Design the panel that holds the controls of a benchtop laboratory coater, 200 a year, against finger forces of a few newtons. From the middle of its face's lower edge (x right, y back, z up), it stands on a ledge at z 0 with M3 threads at x −78, 0 and 78, y 24, carries an M4 earth stud at x −52, y 24, and closes a cover opening 197 mm wide and 126.5 mm high with 5 mm inside radii at the top. It takes a meter with a 51.5 mm barrel at x −40, z 73, whose two M3 studs lie 24 mm left and up and 24 mm right and down of its centre; a timer for a 45 mm square cut-out at x 40, z 79; a rocker switch for 13 × 19.2 mm at x 6, z 34; and an M16 push button at x 40, z 34.

One fold gives both the face and a foot to stand on, so the panel is an L of 1.5 mm steel, laser-cut, bent once and painted. The face is 196 × 126 mm, which leaves 0.5 mm to the cover at each side and at the top. Its upper corners have the cover's 5 mm radius.

The foot runs 33 mm back and takes the three ledge screws and the earth stud in 4 mm holes. All the screws lie behind the face, where the user doesn't see them.

Paint narrows every cut-out, so the timer's and the rocker's are 0.3 mm over size: 45.3 mm square and 13.3 × 19.5 mm. The button's hole is 16.3 mm. The meter gets a 52 mm hole and 3.4 mm holes for its studs. The laser cuts them all in the flat sheet, so their spacing doesn't depend on the fold.

CAD program (build123d, mm):

```python
"""Control panel. Origin: the middle of the face's lower edge."""

from build123d import *

CLEAR = {3: 3.4, 4: 4.5, 5: 5.2}
SHEET, BEND_R = 1.5, 1.5
TOP_Z = 254
KNEE_Z = 126
COVER_R = 5
CEILING_Z = TOP_Z - SHEET
PANEL_W, PANEL_Y, FRONT_Y = 196, 13, 24
PANEL_TOP_Z = CEILING_Z - 0.5
FLANGE, TIP_R = 22, 2
LEDGE_SCREWS = [(x, 37) for x in (-78, 0, 78)]
METER_AT = (-40, 199)
METER_HOLE = 52
METER_STUDS = [(-24, 24), (24, -24)]
TIMER_AT = (40, 205)
TIMER_HOLE = 45
CUT_OUT_PLAY = 0.3  # room for the powder coat
ROCKER_AT = (6, 160)
ROCKER_HOLE = (13, 19.2)
BUTTON_AT = (40, 160)
BUTTON_THREAD = 16
PANEL_EARTH = (-52, 37)


def folded(plane, corners, radius=BEND_R, thickness=SHEET):
    """The section of sheet with square folds; corners run along one face, with the metal on their left."""
    points = [Vector(*corner) for corner in corners]
    ways = [(b - a).normalized() for a, b in zip(points, points[1:])]
    lefts = [Vector(-way.Y, way.X) * thickness for way in ways]
    others = [p + a + b for p, a, b in zip(points, [Vector(), *lefts], [*lefts, Vector()])]
    with BuildSketch(plane) as section:
        Polygon(*points, *reversed(others), align=None)
        for point, other, a, b in zip(points[1:], others[1:], ways, ways[1:]):
            outside, inside = (point, other) if a.cross(b).Z > 0 else (other, point)
            fillet(section.vertices().sort_by_distance(inside)[0], radius)
            fillet(section.vertices().sort_by_distance(outside)[0], radius + thickness)
    return section.sketch


def tips(edges, axis, at, thickness=SHEET):
    """The edges through the sheet at the corners of a flange that ends there."""
    return edges.filter_by_position(axis, at - 0.01, at + 0.01).filter_by(lambda edge: abs(edge.length - thickness) < 0.01)


height, sole = PANEL_TOP_Z - KNEE_Z, FRONT_Y + FLANGE - PANEL_Y
with BuildPart() as panel:
    extrude(folded(Plane.YZ, [(0, height), (0, 0), (sole, 0)]), PANEL_W / 2, both=True)
    fillet(tips(panel.edges(), Axis.Z, height), COVER_R)
    fillet(tips(panel.edges(), Axis.Y, sole), TIP_R)
    with BuildSketch(Plane.XZ), Locations((0, -KNEE_Z)):
        with Locations(METER_AT):
            Circle(METER_HOLE / 2)
            with Locations(METER_STUDS):
                Circle(CLEAR[3] / 2)
        with Locations(TIMER_AT):
            RectangleRounded(TIMER_HOLE + CUT_OUT_PLAY, TIMER_HOLE + CUT_OUT_PLAY, 1)
        with Locations(ROCKER_AT):
            Rectangle(*[side + CUT_OUT_PLAY for side in ROCKER_HOLE])
        with Locations(BUTTON_AT):
            Circle(BUTTON_THREAD / 2 + 0.15)
    extrude(amount=-SHEET, mode=Mode.SUBTRACT)
    with BuildSketch(), Locations((0, -PANEL_Y)), Locations(*LEDGE_SCREWS, PANEL_EARTH):
        Circle(2)
    extrude(amount=SHEET, mode=Mode.SUBTRACT)

result = panel.part
```
